Cords and rug fringes must not be drawn into the mouth of a robot vacuum, so two guards cross it under the roller; 1,000,000 a year. Each is held by its ends in two upright six-sided sockets, 1.1 mm across flats and 38.6 apart fore and aft. The sockets are of PC-ABS and open at both ends. Their tops lie 9 above the floor, and the shorter one, in front, starts about 5 above it. The roller has a groove 3 wide for each guard, whose bottom comes down to 4 above the floor. On hard floors roller, sockets and guard tilt down together, by 1 in the middle and 1.3 at the guard's rear end, and the guard must still clear the floor. A caught cord can pull up on it with 8.5 N, the roller's 0.17 N m at its 20 mm radius. It gets wet and is rubbed by grit.

A staple of 1.2 mm stainless wire leaves 0.9 on each side in the roller's groove and doesn't rust on wet floors. It is bent from the coil, with two bends of 1.5 radius and no other work.

The straight part lies with its centre 2.1 above the floor. That leaves 1.5 below it and 1.3 up to the roller's groove. Once all has sunk, 0.5 is left under its middle and only about 0.2 under its rear end. The legs rise 6.8 from that centre line and end 0.1 below the sockets' tops. The round wire is 0.1 larger than the sockets' flats. It crushes them into the free corners and holds without glue. Nothing else keeps the guard from working out. In the shorter socket the wire bears on six strips about 0.48 wide and 3.9 long, 11 mm² in all. Should one leg take the whole 8.5 N, at a friction of 0.2 they need a pressure of 8.5 / 0.2 / 11 = 4 MPa. The flats are crushed at about 50 MPa, so enough is left when the plastic has crept.

With its ends free to turn, a pull of 8.5 N in the middle bends it by about 0.5, so it stays off the roller. The stress is then 8.5 x 38.6 / 4 / 0.17 = 480 MPa, so the wire is used hard as drawn and not annealed.

The part in CadQuery (millimetres):

```python
"""Guard wire, with y fore and aft. The origin is the middle of the straight part's centre line, 2.1 above the floor."""

import math
import cadquery as cq

WIRE_LEG = 19.3
WIRE_D = 1.2
WIRE_BEND = 1.5
WIRE_UP = 5.3


def make_guard_wire():
    mid = WIRE_BEND * (1 - math.sqrt(0.5))
    path = (
        cq.Workplane("YZ")
        .moveTo(-WIRE_LEG, WIRE_BEND + WIRE_UP)
        .lineTo(-WIRE_LEG, WIRE_BEND)
        .threePointArc((-WIRE_LEG + mid, mid), (-WIRE_LEG + WIRE_BEND, 0))
        .lineTo(WIRE_LEG - WIRE_BEND, 0)
        .threePointArc((WIRE_LEG - mid, mid), (WIRE_LEG, WIRE_BEND))
        .lineTo(WIRE_LEG, WIRE_BEND + WIRE_UP)
    )
    return (
        cq.Workplane("XY", origin=(0, -WIRE_LEG, WIRE_BEND + WIRE_UP))
        .circle(WIRE_D / 2)
        .sweep(path)
    )


result = make_guard_wire()
```
